This plate closes the end of a welding crawler's chassis under its housing, and one design must serve both ends, 400 a year. From the middle of the housing's lower end edge: side plates stand 46 mm to either side; M4 screws come down through the housing 40 mm to either side and 5.5 mm in; a gear case 34 mm wide reaches to 3 mm from the end face and 30 mm down; and 63 mm wheels turn on an axle 37 mm in and 42.7 mm down, each filling 12.5 to 44.5 mm from the middle. Outside, it carries a wheel guard (M4, 21 and 39 mm to one side, 20 mm down, on opposite hands at the two ends), at one end a safety-line lug pulled down with 300 N (M4, 21 mm to the other side, same height) and at the other a cable post (M5, 32 mm to the side, 9 mm down), in rain and grit.

The plate is milled from 10 mm 6061 and powder coated. It is 91.2 mm wide, which leaves 0.4 mm at each side plate, so the housing alone sets its place. The lower edge stops 25 mm down: its inner corner then clears the wheel by 0.8 mm. Only a 23 mm tongue between the wheels goes on to 32 mm, past the gear case.

A pocket 7.4 mm deep takes the case's nose with 0.4 mm of play and leaves a 2.6 mm wall. Four M4 holes lie in mirrored pairs, so guard and lug fit at either end. The post's screw is countersunk from inside.

The lug's pull acts 11 mm from the inner edge and the top screws stand 4.5 mm from it. The lug is 21 mm off the middle, so the nearer M4 carries 300 × 11/4.5 × 61/80 = 560 N, in threads 10 mm deep.

CAD program (CadQuery, mm):

```python
"""End plate.

X runs outward from the plate's inner face, Y from the middle and Z upward: the middle of the housing's lower end edge lies at (10, 0, 64).
"""

import cadquery as cq

PITCH = {3: 0.5, 4: 0.7, 5: 0.8, 6: 1, 8: 1.25, 10: 1.5, 12: 1.75}
CLEARANCE = {3: 3.4, 4: 4.5, 5: 5.5, 6: 6.6, 8: 9}
SUNK_HEAD = 2.24  # ISO 10642, times the thread's size
BODY_X = 107
BODY_Y = 56
DECK = 64
WALL = 11
WALL_X = BODY_X - WALL / 2
END_SCREWS = (-40, 40)
END_POST = (-32, 55)
AXLE_X = 70
PLATE_T = 10
PLATE_Y, END_X = BODY_Y - PLATE_T, BODY_X - PLATE_T
CASE_T = 11.5
CASE_W = 17
CASE_R = 25
CASE_X = (AXLE_X - CASE_R, 104)
END_Z, TONGUE_Z, END_PLAY = 39, 32, 0.4  # play on each side of an end plate, and round the gear case's nose
GUARD_SCREWS = [(-39, 44), (-21, 44)]
END_HOLES = [(s * y, z) for y, z in GUARD_SCREWS for s in (1, -1)]


def block(x, y, z0, z1):
    """A block outward from the inner face, centred across the plate."""
    return cq.Workplane(origin=(0, 0, z0)).box(x, y, z1 - z0, centered=(False, True, False))


def tap(body, places, size, depth):
    """A blind thread, with its core drilled three pitches deeper."""
    top = body.copyWorkplane(cq.Workplane("XY", origin=(0, 0, DECK)))
    body = top.pushPoints(places).hole(size, depth)
    top = body.copyWorkplane(cq.Workplane("XY", origin=(0, 0, DECK)))
    return top.pushPoints(places).hole(size - PITCH[size], depth + 3 * PITCH[size])


NOSE_ROOM = CASE_X[1] + END_PLAY - END_X

plate = (
    block(PLATE_T, 2 * (PLATE_Y - END_PLAY), END_Z, DECK)
    .union(block(PLATE_T, 2 * CASE_T, TONGUE_Z, DECK))
    .edges("|X")
    .filter(lambda e: abs(e.Center().y) < 2 * CASE_T)
    .fillet(3.2)
    .cut(block(NOSE_ROOM, 2 * (CASE_W + END_PLAY), 0, DECK))
)

# the inner face, seen from inside: local x is Z, local y is Y
plate = (
    plate.copyWorkplane(cq.Workplane("ZY"))
    .pushPoints([(z, y) for y, z in END_HOLES])
    .hole(4, PLATE_T)
)
plate = (
    plate.copyWorkplane(cq.Workplane("ZY"))
    .pushPoints([(END_POST[1], END_POST[0])])
    .cskHole(CLEARANCE[5], SUNK_HEAD * 5, 90, PLATE_T)
)
plate = tap(plate, [(WALL_X - END_X, y) for y in END_SCREWS], 4, 10)

result = plate
```
